Please design the floor plate of a small toy car; we need 30,000 a year. Measure from the steering pivot, x rearward, heights from the plate's top, which rides 6.25 mm above the floor.

- Pivot: M2 screw at x 0. A beam carries 26.5 mm tyres at y ±23, steering 20° or more each way.
- Motor: a 24 mm can lying on the plate, closed end at x 96.5, held by M3 screws at x 94, y ±16. It slides in from the front and must sit true without adjustment.
- Rear axle: x 113, height 12. The motor's pinion drives a 21 mm face gear on it, whose grooved boss (groove 1.7 wide, core 3.8, flanges 6 mm) must be held within 0.3 mm sideways at y 0.
- Uprights at x 113: tenons 4 x 1.5, 1.4 long, at y ±20.25; M2 screws of their angle brackets at y ±14.
- Cell holder, 52 x 13, taped down around x 37.5.

Beside the rear wheels, stay within y ±33. Children assemble it, and it hits walls.

The motor and the grooved boss have to agree without adjustment, so I put both their seats on this one piece. That means a moulding, in ABS, 1.5 mm thick, with everything standing up so the mould opens straight.

Two chocks, 11.5 mm over their outsides and cut to the can's curve, centre the motor. A stop 2.5 mm high meets its closed end. At x 113 a fork stands up with a 4.5 mm slot, loose round the 3.8 mm core, so in normal running it guides the boss sideways and doesn't carry the axle. Its blade is 1.5 mm thick in the 1.7 mm groove, which leaves 0.2 mm of float. The fork's root has 0.4 mm radii all round, and so have the stop's two faces and the chocks' outsides; the chocks' insides and the ends of chocks and stop are sharp at the root.

The mortises are 0.1 mm larger than the tenons and flared at the mouth, so the uprights find their way in.

Between the front tyres the plate is narrow, 11 mm at x −20 and 16 mm at the pivot, to let them swing. Ahead of them a wing 53 mm wide meets a wall before the wheels do.

The model, in CadQuery:

```python
"""Base. Underside on z = 0, origin at the beam's pivot."""

import math
import cadquery as cq

WHEELBASE = 113
FRONT_TYRE_D = 26.5
REAR_TYRE_D = 36.5
MOTOR_D = 24
PLATE = 1.5  # wall of base, beam and uprights
DRAFT = 1
FRONT_Z = FRONT_TYRE_D / 2
REAR_Z = REAR_TYRE_D / 2
DECK_Z = REAR_Z - MOTOR_D / 2  # the can lies on the deck between its chocks, which sets its shaft at axle height
BEAM_Z = DECK_Z + PLATE
M2_HOLE = 2.2
M3_HOLE = 3.2
NOSE_X = -37.5
NOSE_W, NOSE_TIP_W = 8.5, 4.6
NOSE_R = 2.8
WING_FRONT_X = -30.5
WING_REAR_X = -20
WING_SPAN = 53
EAR_X = -14
EAR_W = 3.5
EAR_ROOT_Y = 18.5
NECK_W = 11
WAIST_X, WAIST_W, WAIST_R = 32, 23.5, 200
SHOULDER_X, SHOULDER_W = 67.5, 41.5
DECK_X, DECK_W = 72, 55.5
HIP_X, TAIL_W, HIP_R = 107, 46.5, 20
TAIL_X = 124
CORNER_R = 1.5
DECK_R = 3
CRADLE_L, CRADLE_W = 20, 11.5  # two chocks that centre the motor's can
CHOCK_W, CHOCK_H = 2, 1.2
CAN_STOP_T, CAN_STOP_H = 1.2, 2.5
FORK_FOOT_W, FORK_TOP_W = 9, 7.5  # the fork that keeps the face gear in mesh
FORK_SLOT = 4.5
FORK_OVER = 1  # its prongs above the axle's centre
FORK_DRAFT = 0.5
ROOT_R = 0.4  # of fork and cradle
SHORT_LEG_HOLE = FRONT_Z - BEAM_Z  # an angle bracket's hole, from the outside of its other leg
UPRIGHT_Y = 19.5  # inner face
BRACKET_BOLT_Y = UPRIGHT_Y - SHORT_LEG_HOLE
TENON_W = 4
TENON_PLAY = 0.1  # in its mortise
LEAD_IN = 0.3
SPOOL_D = 6
MOTOR_FACE_X = 96.5  # closed end of the can
CLAMP_X = 94
CLAMP_BOLT_Y = 16


def rounded(corners):
    """A sketch through corners (x, y, radius); a radius of 0 stays sharp."""
    points = [(x, y) for x, y, _ in corners]
    outline = cq.Sketch().polygon(points + points[:1])
    for x, y, radius in corners:
        if radius:
            outline = outline.vertices(cq.selectors.NearestToPointSelector((x, y, 0))).fillet(radius).reset()
    return outline


def mortise():
    """The room for an upright's tenon: its flared mouth on z = 0, its depth toward -z."""
    length, width = TENON_W + TENON_PLAY, PLATE + TENON_PLAY
    mouth = (
        cq.Workplane("XY", origin=(0, 0, -LEAD_IN))
        .rect(length, width)
        .workplane(offset=LEAD_IN)
        .rect(length + LEAD_IN, width + LEAD_IN)
        .loft()
    )
    return cq.Workplane("XY").rect(length, width).extrude(-PLATE).union(mouth)


def rib(root, tip, height, nose=0):
    """The section of a rib that stands on y = 0: its thickness at root and tip, a chamfer at its nose, and a foot that is sunk into the plate."""
    toe = root / 2 + 1.1 * ROOT_R
    half = [(toe, -PLATE / 2, 0), (toe, 0, 0), (root / 2, 0, ROOT_R), *([(tip / 2, height - 2 * nose, 0)] if nose else []), (tip / 2 - nose, height, 0)]
    return rounded(half + [(-x, y, r) for x, y, r in half[::-1]])


def cradle():
    # Stands on z = 0. The can slides along two chocks until its closed end meets the stop at x = 0
    chocks = (
        rib(CRADLE_W, CRADLE_W, CHOCK_H)
        .push([(0, MOTOR_D / 2)])
        .circle(MOTOR_D / 2, mode="s")
        .reset()
        .push([(0, CHOCK_H)])
        .rect(CRADLE_W - 2 * CHOCK_W, 2 * CHOCK_H, mode="s")
        .reset()
    )
    stop = (
        cq.Workplane("XZ", origin=(CAN_STOP_T / 2, 0, 0))
        .placeSketch(rib(CAN_STOP_T, CAN_STOP_T, CAN_STOP_H))
        .extrude(CRADLE_W / 2, both=True)
    )
    return cq.Workplane("YZ").placeSketch(chocks).extrude(-CRADLE_L).union(stop)


def fork():
    # Stands on z = 0, in line with the cradle. It is PLATE thick where the gear's groove begins
    centre = REAR_Z - DECK_Z
    top, lean = centre + FORK_OVER, math.tan(math.radians(FORK_DRAFT))
    root = PLATE + 2 * (centre - SPOOL_D / 2) * lean
    blade = (
        cq.Workplane("YZ")
        .placeSketch(rib(root, root - 2 * top * lean, top, LEAD_IN))
        .extrude(FORK_FOOT_W, both=True)
    )
    prongs = (
        rib(FORK_FOOT_W, FORK_TOP_W, top)
        .push([(0, centre)])
        .circle(FORK_SLOT / 2, mode="s")
        .reset()
        .polygon(
            [
                (-FORK_SLOT / 2, centre),
                (FORK_SLOT / 2, centre),
                (FORK_SLOT / 2 + LEAD_IN, top),
                (-FORK_SLOT / 2 - LEAD_IN, top),
                (-FORK_SLOT / 2, centre),
            ],
            mode="s",
        )
        .reset()
    )
    return blade.intersect(cq.Workplane("XZ").placeSketch(prongs).extrude(2 * PLATE, both=True))


half = [
    (NOSE_X, NOSE_TIP_W / 2, NOSE_R),
    (WING_FRONT_X, NOSE_W / 2, CORNER_R),
    (WING_FRONT_X, WING_SPAN / 2, CORNER_R),
    (EAR_X, WING_SPAN / 2, CORNER_R),
    (EAR_X, WING_SPAN / 2 - EAR_W, CORNER_R),
    (WING_REAR_X, EAR_ROOT_Y, DECK_R),
    (WING_REAR_X, NECK_W / 2, CORNER_R),
    (WAIST_X, WAIST_W / 2, WAIST_R),
    (SHOULDER_X, SHOULDER_W / 2, DECK_R),
    (DECK_X, DECK_W / 2, DECK_R),
    (HIP_X, TAIL_W / 2, HIP_R),
    (TAIL_X, TAIL_W / 2, DECK_R),
]
outline = rounded([(x, -y, r) for x, y, r in half] + half[::-1]).wires().val()
underside = outline.offset2D(-PLATE * math.tan(math.radians(DRAFT)), "intersection")[0]
plate = cq.Solid.makeLoft([underside, outline.moved(cq.Location((0, 0, PLATE)))])

base = (
    cq.Workplane("XY", origin=(0, 0, PLATE))
    .newObject([plate])
    .pushPoints([(0, 0)])
    .hole(M2_HOLE)  # pivot
    .pushPoints([(CLAMP_X, -CLAMP_BOLT_Y), (CLAMP_X, CLAMP_BOLT_Y)])
    .hole(M3_HOLE)  # motor holders
    .pushPoints([(WHEELBASE, -BRACKET_BOLT_Y), (WHEELBASE, BRACKET_BOLT_Y)])
    .hole(M2_HOLE)  # brackets of the uprights
    .union(fork().translate((WHEELBASE, 0, PLATE)))
)
for y in (-UPRIGHT_Y - PLATE / 2, UPRIGHT_Y + PLATE / 2):
    base = base.cut(mortise().translate((WHEELBASE, y, PLATE)))
base = base.union(cradle().translate((MOTOR_FACE_X, 0, PLATE)))

result = base
```
